Design the outlet of a drone's foam lance. At 8 bar it has to pass at least 2.5 l/s in a tight jet that still holds together 10 m away. At the hose's rated 25 bar it may push back with no more than 400 N, or the craft can't hold its place.

It screws on the lance's end piece, which has a 20 mm bore. From that piece's shoulder: M30 × 1.5 male thread to 13 mm, then a nose 26.9 mm across to 26 mm. The nose carries a 24 × 1.5 mm O-ring, centred at 22.9 mm in a groove with a 24.6 mm root.

Weight out here tips the craft forward. The nozzle is removed with a pin spanner to DIN 1810 B to clear dirt. Forty a year.

The recoil is 2 × pressure × area, so 400 N at 25 bar allows 80 mm². A 10 mm bore has 78.5 mm²: it pushes with 393 N, and passes 78.5 mm² × 40 m/s = 3.1 l/s at 8 bar.

From the 20 mm bore the passage narrows to 10 mm over 17 mm of length, then runs straight for 20 mm, two diameters, to calm the jet. How well it holds together at 10 m has to be tested.

Behind the M30 thread lies a plain 27 mm seat with a tapered mouth. It squeezes the O-ring by 20%, and the thread never touches the ring.

The body is 64 mm long, and 36 mm across where it takes the thread and the spanner. At 36 mm all the way it would weigh 114 g, more than it should out here: the wall round the outlet would be 13 mm, and 5 mm is plenty. So from 40 mm to the outlet the body is turned down to 20 mm across. That saves 45 g and leaves 69 g. The wall is 3.8 mm at the step, where the taper is still wider than the outlet, and 5 mm from the taper's end on. The spanner holes sit behind the step, 34 mm from the shoulder, with 6 mm of metal under them. Thread, seat, taper and outlet are turned in one chucking from 6061 bar, so the jet leaves in line with the lance.

CAD program (FreeCAD, mm):

```python
"""Nozzle."""

import FreeCAD as App
import Part
from FreeCAD import Vector

SPANNER_HOLE = (4.2, 3)  # for a pin spanner to DIN 1810 B
NOZZLE_D = 10
FITTING_D = 36
UNION_D = 30
UNION_PITCH = 1.5
UNION_THREAD = 16
UNION_FLOOR = 27
UNION_CORE, UNION_SEAT, UNION_LEAD, SPIGOT_BORE = UNION_D - UNION_PITCH, 27, (18.5, 19.8), 20  # M30 x 1.5, then a plain seat
NOZZLE_L = 64
NOZZLE_CONE = 44
NOZZLE_NECK = (20, 40)  # diameter, and where it starts: weight out here tips the craft forward
SPANNER_Z = {"coupler": 31.5, "nozzle": 34, "stem": -16}
UNION_INSIDE = [(UNION_D / 2, 0), (UNION_D / 2, UNION_THREAD), (UNION_CORE / 2, UNION_THREAD), (UNION_CORE / 2, UNION_LEAD[0]), (UNION_SEAT / 2, UNION_LEAD[1]), (UNION_SEAT / 2, UNION_FLOOR)]
NOZZLE_OUTSIDE = [(FITTING_D / 2, 0), (FITTING_D / 2, NOZZLE_NECK[1] - 1), (FITTING_D / 2 - 1, NOZZLE_NECK[1]), (NOZZLE_NECK[0] / 2, NOZZLE_NECK[1]), (NOZZLE_NECK[0] / 2, NOZZLE_L - 2), (NOZZLE_NECK[0] / 2 - 2, NOZZLE_L)]
NOZZLE_INSIDE = UNION_INSIDE + [(SPIGOT_BORE / 2, UNION_FLOOR), (NOZZLE_D / 2, NOZZLE_CONE), (NOZZLE_D / 2, NOZZLE_L)]


def drilled(shape, places, d, depth):
    """A hole down from each of the places."""
    hole = Part.makeCylinder(d / 2, depth, Vector(0, 0, -depth))
    return shape.cut([hole.transformed(place.toMatrix()) for place in places])


def spanner_holes(piece, d):
    """The mouths of two holes in a turned piece's outside."""
    return [
        App.Placement(Vector(0, 0, SPANNER_Z[piece]), App.Rotation(Vector(0, 1, 0), turn))
        * App.Placement(Vector(0, 0, d / 2), App.Rotation())
        for turn in (-90, 90)
    ]


def section(outside, inside):
    """Half the section of a turned piece, from its outer and inner lines (radius, z)."""
    points = [Vector(r, 0, z) for r, z in outside + inside[::-1]]
    return Part.Face(Part.makePolygon(points + points[:1]))


nozzle = section(NOZZLE_OUTSIDE, NOZZLE_INSIDE).revolve(Vector(0, 0, 0), Vector(0, 0, 1), 360)
nozzle = drilled(nozzle, spanner_holes("nozzle", FITTING_D), *SPANNER_HOLE)

result = nozzle
Part.show(result)
```
